This bracket stands on the flat front wall of a drone's body and carries its forward sensors. Take the centre of the 28 mm lead hole in that wall as datum. A 0.65 kg gimbal camera hangs with its top plate 44 mm below the datum and its axis 55 mm out, on four M3 threads at 36 mm fore and aft by 48 mm across. A 0.11 kg radar, 82 x 62 mm, faces forward on four M3 threads at 48 x 36 mm. On top, 23 mm above the datum, sits a removable lid whose post bears a satellite antenna 77 mm out. All leads pass inside, out of rain and spray. The yearly need is 50.

Three sensors on three faces, with hidden leads, ask for a hollow box. Mine is 88 mm long, 90 mm wide and 67 mm high, with 3 mm walls and an open top. With the lid off, a driver reaches the camera's screws from above. The radar's screws are driven through the back, before the box goes on the wall.

The back spreads into a flange 122 x 46 mm with four M4 holes at 106 x 30 mm, so the camera's overhang is held by screws outside the box, where they can be reached. A window 54 mm wide in the back lets that driver through and takes in the wall's lead hole. Floor and front each have a 14 mm hole for leads.

Four corner blocks, 12 mm deep, take the lid's tapping screws. Sintered PA12 builds box, flange and blocks in one piece, and 50 a year wouldn't pay for a mould.

CAD program (FreeCAD, mm):

```python
"""Nose. Carries radar, camera and the lid with the antenna's post. x runs forward from the wall's face,
z up from the box's underside, which lies 44 below the centre of the wall's lead hole."""

import FreeCAD as App
import Part
from FreeCAD import Vector

COARSE = {3: 3.6, 4: 4.8, 5: 5.8}  # the coarse series, for sintered and folded pieces
ARM_Z = 640
WALL_R = 235
NOSE_SCREWS = [(y, z) for y in (-53, 53) for z in (-4, -34)]
LEAD_HOLE = 14
NOSE_L, NOSE_W, NOSE_Z, NOSE_WALL = 88, 90, (590, 657), 3
NOSE_FLANGE = (122, 46, 31)  # width, height, centre
LID_SCREWS = [(x, y) for x in (14, 80) for y in (-38, 38)]
RADAR_SCREWS = [(y, z) for y in (-24, 24) for z in (-18, 18)]
CAMERA_R = 290
GIMBAL_SCREWS = [(x, y) for x in (-18, 18) for y in (-24, 24)]

X, Z = Vector(1, 0, 0), Vector(0, 0, 1)


def block(xs, ys, zs):
    """A box between two values on each axis; a single size is centred."""
    spans = [v if isinstance(v, tuple) else (-v / 2, v / 2) for v in (xs, ys, zs)]
    return Part.makeBox(*(b - a for a, b in spans), Vector(*(a for a, b in spans)))


def holes(points, along, d, depth):
    """Round holes that run from each point along a direction."""
    return [Part.makeCylinder(d / 2, depth, Vector(*p), along) for p in points]


NOSE_H = NOSE_Z[1] - NOSE_Z[0]

w = NOSE_WALL
part = block((0, NOSE_L), NOSE_W, (0, NOSE_H))
part = part.makeFillet(4, [e for e in part.Edges
                           if e.CenterOfMass.x > NOSE_L - 0.01 and e.BoundBox.ZLength > NOSE_H / 2])
part = part.cut(block((w, NOSE_L - w), NOSE_W - 2 * w, (w, NOSE_H)))
part = part.fuse([block((x - 5, x + 5), (y - 4, y + 4), (NOSE_H - 12, NOSE_H)) for x, y in LID_SCREWS])
part = part.removeSplitter()
part = part.cut(holes([(x, y, NOSE_H) for x, y in LID_SCREWS], -Z, 2.3, 12))

width, height, centre = NOSE_FLANGE
flange = block((0, w), width, (centre - height / 2, centre + height / 2))
flange = flange.makeFillet(6, [e for e in flange.Edges if e.BoundBox.XLength > w / 2])
part = part.fuse(flange).removeSplitter()

part = part.cut(holes([(0, y, ARM_Z + z - NOSE_Z[0]) for y, z in NOSE_SCREWS], X, COARSE[4], w))
part = part.cut(block((0, w), 54, (10, NOSE_H - 6)))
part = part.cut(holes([(NOSE_L, y, NOSE_H / 2 + z) for y, z in RADAR_SCREWS], -X, COARSE[3], w))
part = part.cut(holes([(NOSE_L, 0, NOSE_H / 2)], -X, LEAD_HOLE, w))
part = part.cut(holes([(CAMERA_R - WALL_R + x, y, 0) for x, y in GIMBAL_SCREWS], Z, COARSE[3], w))
part = part.cut(holes([(CAMERA_R - WALL_R, 0, 0)], Z, LEAD_HOLE, w))

result = part.removeSplitter()
Part.show(result)
```
